A robot's turret is set to zero by laying a 5 mm square key across two marks, one turning and one fixed. We need the fixed mark. Heights are from the base's mounting face, radii from the turning axis. The turret, 120 in radius, has a 5 mm slot in its underside at height 182, open at the rim. The base offers a flat pad at 150 from the axis, ending at height 158, with an M5 thread at height 152 in line with the slot. Two things sweep past: a reducer flange of 111 radius, and a screw head that hangs down to height 181 between radii 123 and 139. There is no load but the key and a careless hand, in a dusty welding booth. Yearly need: 400.

The mark must stand close to the turret's rim, while its screw is some 30 mm further out. A strip with two bends bridges that: up the pad, 28 mm inward over its top, and up again. I laser-cut it from 1.5 mm stainless steel, 14 mm wide, which needs no coating that could fill the mark.

The upright's inner face is at 122 mm radius, 2 mm outside the turret and 11 mm outside the reducer's flange. Its top ends at height 179. That leaves 3 mm under the turret and 2 mm under the screw head that sweeps over it. The notch in the top edge is 5 mm wide, like the slot, and only 1 mm deep, with its floor at height 178. The key rests there with its top at height 183, and so enters the slot by 1 mm when the axis is at zero. In a notch 2.5 mm deep its top would lie at height 181.5, 0.5 mm short of the turret. The floor's corners have a radius of 0.2 mm, less than the key's chamfers of at least 0.25 mm, so that the key lies on the floor and doesn't ride up on the corners. One M5 screw holds the strip through a 5.5 mm hole. It does not place the mark: the strip can shift by 0.25 mm each way and turn about the screw, which moves the notch half a millimetre for each degree. So the turret is first brought to zero by measurement, the key is laid in both marks, and only then is the screw tightened. A strip that has been knocked or changed is set again in the same way.

The part in CadQuery (millimetres):

```python
"""Pointer."""

import cadquery as cq

CLEAR = {3: 3.4, 4: 4.5, 5: 5.5, 6: 6.6, 8: 9, 10: 11, 12: 13.5, 16: 18}
ZERO_KEY = 5
BASE_W = 300
POINTER_SCREW = [(0, 152)]
NOTCH_FLOOR = 178  # the key rests on it, and rises 1 into the turret's slot

low, high = -7, 7
t = 1.5
r = 1.5

path = [(-BASE_W / 2, 145), (-BASE_W / 2, 161), (-122, 161), (-122, 179)]  # the corners of one face, the metal to its left
other = [(x - t, z) for x, z in path]
other[1] = (path[1][0] - t, path[1][1] + t)
other[2] = (path[2][0] - t, path[2][1] + t)


def corners(*points):
    first, second = (cq.selectors.NearestToPointSelector((x, (low + high) / 2, z)) for x, z in points)
    return first + second


body = (
    cq.Workplane("XZ", origin=(0, high, 0))
    .polyline(path + other[::-1])
    .close()
    .extrude(high - low)
    .edges(corners(other[1], path[2]))
    .fillet(r + t)
    .edges(corners(path[1], other[2]))
    .fillet(r)
)

reach = t + r + 0.5
screw_hole = (
    cq.Workplane("YZ", origin=(-BASE_W / 2, 0, 0))
    .pushPoints(POINTER_SCREW)
    .circle(CLEAR[5] / 2)
    .extrude(reach, both=True)
)
notch = (
    cq.Workplane("XY")
    .box(2 * reach, ZERO_KEY, ZERO_KEY)
    .edges("|X")
    .fillet(0.2)
    .translate((-122, 0, NOTCH_FLOOR + ZERO_KEY / 2))
)

result = body.cut(screw_hole).cut(notch)
```
